This wheel takes 0.14 N m at stall from an 11-tooth steel pinion, module 0.3, 20° and profile shift 0.5, at 9.45 mm between axes, and slows it 51:11. Heights count from the top of another wheel that passes just below: the driving teeth span 0 to 1.85 mm, a fixed bridge 6.6 mm across rises on nearly the same axis to 2.0 mm and a 4 mm post to 3.8 mm, and a third wheel passes overhead at 7.3 mm. From 1.9 mm up, a 6.9 mm pinion turns at the 9.45 mm distance. The wheel must carry, on top, a 13-tooth steel pinion of module 0.3, 25° and profile shift 0.45 with a toothed stub 4.2 mm across and 3.0 mm long. The pair turns on a fixed 2 mm pin through this pinion. Yearly need: 50,000.

The bridge stands where a flat wheel's hub would be, so the wheel becomes a hat. A 1.2 mm toothed brim carries 51 teeth. A crown 9.4 mm across rises over the bridge and holds the upper pinion. Its 7.8 mm bore clears the bridge, and its 0.8 mm wall stays well away from the neighbouring pinion.

The crown's top is 2.9 mm thick. Its toothed hole grips the stub by 0.015 mm on the tips, which centre it, while the flanks carry the torque. A countersink leads the stub in.

Aluminium 7075-T6 keeps it light and strong enough. It is turned from bar, broached and hobbed, then hard anodised against wear. The toothed hole is plugged in the bath, because the coating would close it by about 0.025 mm and raise the grip to 0.04 mm. The teeth are cut 0.08 mm thin, because the coating takes back part of the backlash.

The model, in CadQuery:

```python
"""Second wheel, crown up. Z = 0 is the brim's underside, 0.4 mm above the top of the wheel below, from which the brief counts."""

import math
import cadquery as cq

LEAD_IN = 0.3  # chamfer at seats and spigots
FIT = 0.05


class Teeth:
    def __init__(
        self,
        module,
        count,
        shift=0.0,
        backlash=0.0,
        pressure_angle=20,
        topping=0.0,  # turned off the tip diameter
    ):
        self.module = module
        self.count = count
        self.shift = shift
        self.backlash = backlash
        self.pressure_angle = pressure_angle
        self.topping = topping

    @property
    def tip_d(self):
        return self.module * (self.count + 2 + 2 * self.shift) - self.topping

    @property
    def root_d(self):
        return self.module * (self.count - 2.5 + 2 * self.shift)


FAST_BACKLASH = 0.08
SLOW_PRESSURE_ANGLE = 25  # of the upper pinion, for thick roots
SECOND_WHEEL = Teeth(0.3, 51, 0, FAST_BACKLASH)
SECOND_PINION = Teeth(0.3, 13, 0.45, 0, SLOW_PRESSURE_ANGLE, 0.04)
SECOND_WHEEL_T = 1.2
HAT_D, HAT_BORE, HAT_H, HAT_TOP_T = 9.4, 7.8, 6.5, 2.9  # the second wheel's crown
STUB_PRESS = 0.015  # on the tips, which centre it; the flanks only touch, and carry the torque
SECOND_STUB_D = 4.2


def polar(radius, angle):
    return radius * math.cos(angle), radius * math.sin(angle)


def half_tooth(teeth, radius):
    """Half the angle that an involute tooth takes up at that radius."""
    pitch_d, pressure = teeth.module * teeth.count, math.radians(teeth.pressure_angle)
    thickness = teeth.module * (math.pi / 2 + 2 * teeth.shift * math.tan(pressure)) - teeth.backlash
    there = math.acos(min(1, pitch_d / 2 * math.cos(pressure) / radius))
    return thickness / pitch_d + (math.tan(pressure) - pressure) - (math.tan(there) - there)


def toothed(teeth):
    """A ring of involute teeth, one of them on +X."""
    tip, root, pitch = teeth.tip_d / 2, teeth.root_d / 2, 2 * math.pi / teeth.count
    foot = max(root, teeth.module * teeth.count / 2 * math.cos(math.radians(teeth.pressure_angle)))
    middle = (foot + tip) / 2
    outline = cq.Workplane("XY").moveTo(*polar(root, -half_tooth(teeth, root)))
    for k in range(teeth.count):

        def flank(r, side):
            return polar(r, k * pitch + side * half_tooth(teeth, r))

        if foot > root:
            outline = outline.lineTo(*flank(foot, -1))
        outline = (
            outline.threePointArc(flank(middle, -1), flank(tip, -1))
            .threePointArc(flank(tip, 0), flank(tip, 1))
            .threePointArc(flank(middle, 1), flank(foot, 1))
        )
        if foot > root:
            outline = outline.lineTo(*flank(root, 1))
        outline = outline.threePointArc(
            polar(root, (k + 0.5) * pitch),
            polar(root, (k + 1) * pitch - half_tooth(teeth, root)),
        )
    return outline.close()


def socket_pilot(teeth):
    """The drilled hole that the broach of a toothed hole starts from."""
    return round((teeth.root_d + 0.2) * 20) / 20


def socket_mouth(stub_d):
    """The countersink that leads a pinion's stub into its wheel."""
    return stub_d + FIT


def socket_corners(teeth, stub_d):
    """The corners of the broached hole that takes a pinion's stub."""
    inner, outer = socket_pilot(teeth) / 2, (stub_d - STUB_PRESS) / 2
    flank = [(r, half_tooth(teeth, r)) for r in (inner, (inner + outer) / 2, outer)]
    tooth = [(r, -a) for r, a in flank] + [(outer, 0)] + flank[::-1]
    return [polar(r, a + 2 * math.pi * k / teeth.count) for k in range(teeth.count) for r, a in tooth]


def socket(teeth, stub_d):
    return cq.Workplane("XY").polyline(socket_corners(teeth, stub_d)).close()


def turned(*corners):
    """The half section of a round piece, from (radius, z) corners."""
    return cq.Workplane("XZ").polyline(corners).close()


def seat(d, mouth, floor, lead_in):
    """The half section of a round seat with a chamfered mouth."""
    way = math.copysign(1, floor - mouth)
    return turned((0, mouth), (d / 2 + lead_in, mouth), (d / 2, mouth + way * lead_in), (d / 2, floor), (0, floor))


def countersink(teeth, stub_d, mouth, floor):
    """The half section of a toothed hole's pilot, with its lead-in."""
    pilot = socket_pilot(teeth) - 2 * FIT
    return seat(pilot, mouth, floor, (socket_mouth(stub_d) - pilot) / 2)


hat = cq.Workplane("XY").circle(HAT_D / 2).extrude(HAT_H).faces(">Z").edges().chamfer(LEAD_IN)

wheel = (
    toothed(SECOND_WHEEL)
    .extrude(SECOND_WHEEL_T)
    .union(hat)
    .cut(seat(HAT_BORE, 0, HAT_H - HAT_TOP_T, LEAD_IN).revolve(360, (0, 0), (0, 1)))
    .cut(socket(SECOND_PINION, SECOND_STUB_D).extrude(HAT_H))
    .cut(countersink(SECOND_PINION, SECOND_STUB_D, HAT_H, 0).revolve(360, (0, 0), (0, 1)))
)

result = wheel
```
